A steering servo's output turns a horn through a standard 25-tooth, 5.9 mm spline with an M3 screw, and must carry 5.4 N m and 270 N sideways, with splashes at its outer end; 30,000 are made a year. Heights start at the foot of the lower bearing:

- bearings of 5 mm bore from 0 to 4 mm and 6 mm bore from 17.6 to 21.1 mm, with a 0.2 mm washer under the upper one
- an O-ring of 6 mm bore and 1 mm cord that seals on the shaft, from 21.1 to 22.3 mm
- a 12-tooth driving pinion (module 0.5, 25 degrees, profile shift 0.45, reduction 2.75) 11.25 mm away, from 7.9 to 13.1 mm
- wheels from 4.5 to 5.5 mm and 13.1 to 16.1 mm that come within 3.55 mm of the axis
- the housing's wall at 8.74 mm radius, closing to 8.2 mm above 16.2 mm, and its top at 23.2 mm

Fixed blocks, from 13.2 mm up and 6.6 mm out, must stop it 95 degrees either way, and a sensor's 1.6 mm blade enters 2.8 mm from below.

Wheel, shaft, spline, stop and sensor slot turn together, and any joint between them would add slop or a weak spot. Metal injection moulding makes them as one piece. It is then drilled and tapped, case-hardened, ground on both journals and nickel-plated against splashes.

The wheel has 33 teeth, 4.8 mm wide and 17.05 mm across, which leaves 0.2 mm to the wall. A recess 2.8 mm deep cores it out to a 2 mm web, closer to the rim's 1.5 mm. The hub is 6.6 mm across and clears the neighbouring wheels by about 0.25 mm.

A lug 3 mm wide reaches out to 8 mm radius and meets the blocks. It stands over teeth that never mesh.

The spline is 4.4 mm long. Its weakest section is a 5.19 mm root circle round the M3 thread, with 220 MPa of shear at 5.4 N m. The slot at the foot is 1.6 mm wide and 3.2 mm deep, which leaves 0.4 mm beyond the blade.

The part in FreeCAD (millimetres):

```python
"""Output gear; z = 0 is the wheel's underside, 8 mm above the foot of the lower bearing.

DECK_TOP and the constants that end in _Z, but for FOOT_Z, count from the housing's joint, 7.2 mm above that foot.
"""

import math
import FreeCAD as App
import Part
from FreeCAD import Vector

LEAD_IN = 0.3


class Gear:
    def __init__(self, module, teeth, shift, addendum=1, angle=20, backlash=0.015):
        self.module, self.teeth, self.shift = module, teeth, shift
        self.addendum, self.angle, self.backlash = addendum, angle, backlash


OUTPUT_WHEEL = Gear(0.5, 33, -0.45, angle=25, backlash=0.025)
ROOT_ROUND = 0.2  # the depth of the arc at the root, times the module
DECK_TOP = -2.9
THRUST_BOSS_H = 0.2
GEAR_GAP = 0.3
FIRST_FACE = 1
SECOND_FACE = 1.8
OUTPUT_FACE = 4.8
FIRST_Z = DECK_TOP + THRUST_BOSS_H
SECOND_WHEEL_Z = FIRST_Z + FIRST_FACE + GEAR_GAP
THIRD_Z = SECOND_WHEEL_Z + SECOND_FACE + GEAR_GAP  # the driving pinion's underside
OUTPUT_Z = THIRD_Z + 0.1
SHIM_T = 0.2
END_FLOAT = 0.05
UPPER_BEARING, LOWER_BEARING = (6, 13, 3.5), (5, 13, 4)
UPPER_BEARING_Z, LOWER_BEARING_Z = 10.4, -7.2
JOURNAL_D, LOWER_JOURNAL_D = UPPER_BEARING[0] - 0.01, LOWER_BEARING[0] - 0.01  # g6, so that cover and gear lift off
OUTPUT_H, JOURNAL_TOP, HUB_D, HUB_BLEND = 20.1, 14.5, 6.6, 0.5
HUB_TOP = UPPER_BEARING_Z - END_FLOAT - SHIM_T - OUTPUT_Z
FOOT_Z = LOWER_BEARING_Z - OUTPUT_Z
HUB_BOTTOM = FOOT_Z + LOWER_BEARING[2]
RECESS_D, RECESS_DEPTH = 11.8, 2.8  # cores the wheel out
SPLINE = Gear(0.22, 25, 0.55, angle=30, backlash=0.06)  # 25T servo spline
SPLINE_D, SPLINE_L, SPLINE_CHAMFER, SPLINE_RUN_OUT = 5.9, 4.4, 0.4, 0.8
HORN_SCREW_D, HORN_SCREW_CORE, HORN_TAPPED, HORN_DRILLED = 3, 2.5, 6, 9  # M3 horn screw
SLOT_W, SLOT_L, SLOT_DEPTH = 1.6, 3.2, 3.2  # drives the potentiometer
LUG_W, LUG_R, LUG_TOP = 3, 8, 9.3  # the stop lug stands over teeth that never mesh


def level(z):
    return Vector(0, 0, z)


def polar(radius, angle):
    return Vector(radius * math.cos(angle), radius * math.sin(angle), 0)


def tip_r(gear):
    return gear.module * (gear.teeth / 2 + gear.addendum + gear.shift)


def root_r(gear):
    return gear.module * (gear.teeth / 2 - 1.25 + gear.shift)


def half_tooth(gear, radius):
    """Half the angle that an involute tooth spans at this radius."""
    pressure, pitch_r = math.radians(gear.angle), gear.module * gear.teeth / 2
    thickness = gear.module * (math.pi / 2 + 2 * gear.shift * math.tan(pressure)) - gear.backlash
    roll = math.acos(min(1, pitch_r * math.cos(pressure) / radius))
    return thickness / (2 * pitch_r) + math.tan(pressure) - pressure - math.tan(roll) + roll


def line(start, end):
    return Part.LineSegment(start, end).toShape()


def arc(start, middle, end):
    return Part.Arc(start, middle, end).toShape()


def spline(points):
    curve = Part.BSplineCurve()
    curve.interpolate(points)
    return curve.toShape()


def toothed(gear, outer=None):
    """A gear's outline with a tooth on +x and round roots.

    Inside the base circle the flanks are radial.
    """
    floor, outer = root_r(gear), outer or tip_r(gear)
    foot_r = floor + ROOT_ROUND * gear.module
    start = max(foot_r, gear.module * gear.teeth / 2 * math.cos(math.radians(gear.angle)))
    radii = [start + (outer - start) * (k / 4) ** 1.5 for k in range(5)]
    rising, falling = ([polar(r, side * half_tooth(gear, r)) for r in radii] for side in (-1, 1))
    foot, pitch = half_tooth(gear, foot_r), 2 * math.pi / gear.teeth
    tooth = [spline(rising), arc(rising[-1], polar(outer, 0), falling[-1]), spline(falling[::-1])]
    if start > foot_r:
        tooth = [line(polar(foot_r, -foot), rising[0])] + tooth + [line(falling[0], polar(foot_r, foot))]
    tooth += [arc(polar(foot_r, foot), polar(floor, pitch / 2), polar(foot_r, pitch - foot))]
    outline = [edge.rotated(Vector(0, 0, 0), Vector(0, 0, 1), k * 360 / gear.teeth)
               for k in range(gear.teeth) for edge in tooth]
    return Part.Face(Part.Wire(outline))


def rims(shape, z, radius):
    """The circular edges of one radius at one height."""
    circles = [e for e in shape.Edges if isinstance(e.Curve, Part.Circle)]
    return [e for e in circles if abs(e.CenterOfMass.z - z) < 1e-4 and abs(e.Curve.Radius - radius) < 1e-4]


def lug_outline():
    """The stop lug with its blends into the hub, closed by a chord inside the hub."""
    blend_y = LUG_W / 2 + HUB_BLEND
    blend_x = math.sqrt((HUB_D / 2 + HUB_BLEND) ** 2 - blend_y ** 2)
    end_x = math.sqrt(LUG_R ** 2 - (LUG_W / 2) ** 2)
    blends = []
    for side in (-1, 1):
        centre = Vector(blend_x, side * blend_y, 0)
        to_hub = Vector(-blend_x, -side * blend_y, 0).normalize()
        to_lug = Vector(0, -side, 0)
        halfway = (to_hub + to_lug).normalize()
        blends.append([centre + d * HUB_BLEND for d in (to_hub, halfway, to_lug)])
    low, high = blends
    low_end, high_end = Vector(end_x, -LUG_W / 2, 0), Vector(end_x, LUG_W / 2, 0)
    return Part.Face(Part.Wire([
        arc(*low),
        line(low[2], low_end),
        arc(low_end, Vector(LUG_R, 0, 0), high_end),
        line(high_end, high[2]),
        arc(*high[::-1]),
        line(high[0], low[0]),
    ]))


def slot_outline():
    x, r = (SLOT_L - SLOT_W) / 2, SLOT_W / 2
    return Part.Face(Part.Wire([
        line(Vector(-x, -r, 0), Vector(x, -r, 0)),
        arc(Vector(x, -r, 0), Vector(x + r, 0, 0), Vector(x, r, 0)),
        line(Vector(x, r, 0), Vector(-x, r, 0)),
        arc(Vector(-x, r, 0), Vector(-x - r, 0, 0), Vector(-x, -r, 0)),
    ]))


def output_blank(stock=0):
    """Wheel, lug, shaft and spline in one, with stock on the diameters of both journals."""
    spline_z, spline_r, foot_r = OUTPUT_H - SPLINE_L, SPLINE_D / 2, (LOWER_JOURNAL_D + stock) / 2
    # Upper journal and spline
    journal = Part.makeCylinder((JOURNAL_D + stock) / 2, JOURNAL_TOP)
    shaft = Part.makeCylinder(spline_r, OUTPUT_H)
    shaft = shaft.makeChamfer(SPLINE_CHAMFER, rims(shaft, OUTPUT_H, spline_r))
    teeth = toothed(SPLINE, outer=spline_r + 0.04).extrude(level(SPLINE_L)).translated(level(spline_z))
    shaft = shaft.cut(Part.makeCylinder(SPLINE_D, SPLINE_L, level(spline_z)).cut(teeth))
    run_out = Part.makeCone(spline_r - 0.02, root_r(SPLINE) - 0.02, SPLINE_RUN_OUT, level(spline_z))
    # Wheel, cored out from below, on its hub, and the lower journal
    wheel = toothed(OUTPUT_WHEEL).extrude(level(OUTPUT_FACE))
    wheel = wheel.cut(Part.makeCylinder(RECESS_D / 2, RECESS_DEPTH))
    hub = Part.makeCylinder(HUB_D / 2, HUB_TOP - HUB_BOTTOM, level(HUB_BOTTOM))
    foot = Part.makeCylinder(foot_r, HUB_BOTTOM - FOOT_Z, level(FOOT_Z))
    gear = shaft.fuse(run_out).fuse(journal).fuse(hub).fuse(wheel).fuse(foot).removeSplitter()
    gear = gear.makeChamfer(LEAD_IN + stock / 2, rims(gear, FOOT_Z, foot_r))
    gear = gear.makeFillet(HUB_BLEND, rims(gear, RECESS_DEPTH, HUB_D / 2) + rims(gear, RECESS_DEPTH, RECESS_D / 2) + rims(gear, OUTPUT_FACE, HUB_D / 2))
    # Stop lug, blended into the hub, and the drive slot
    lug = lug_outline().extrude(level(LUG_TOP - OUTPUT_FACE)).translated(level(OUTPUT_FACE))
    gear = gear.fuse(lug).removeSplitter()
    slot = slot_outline().extrude(level(SLOT_DEPTH)).translated(level(FOOT_Z))
    return gear.cut(slot)


gear = output_blank()
# Tapped hole for the horn screw
gear = gear.cut(Part.makeCylinder(HORN_SCREW_D / 2, HORN_TAPPED, level(OUTPUT_H - HORN_TAPPED)))
gear = gear.cut(Part.makeCylinder(HORN_SCREW_CORE / 2, HORN_DRILLED, level(OUTPUT_H - HORN_DRILLED)))
gear = gear.cut(Part.makeCone(HORN_SCREW_D / 2, HORN_SCREW_D / 2 + 0.2, 0.2, level(OUTPUT_H - 0.2)))
point_h = HORN_SCREW_CORE / 2 / math.tan(math.radians(59))
gear = gear.cut(Part.makeCone(0, HORN_SCREW_CORE / 2, point_h, level(OUTPUT_H - HORN_DRILLED - point_h)))

result = gear
Part.show(result)
```
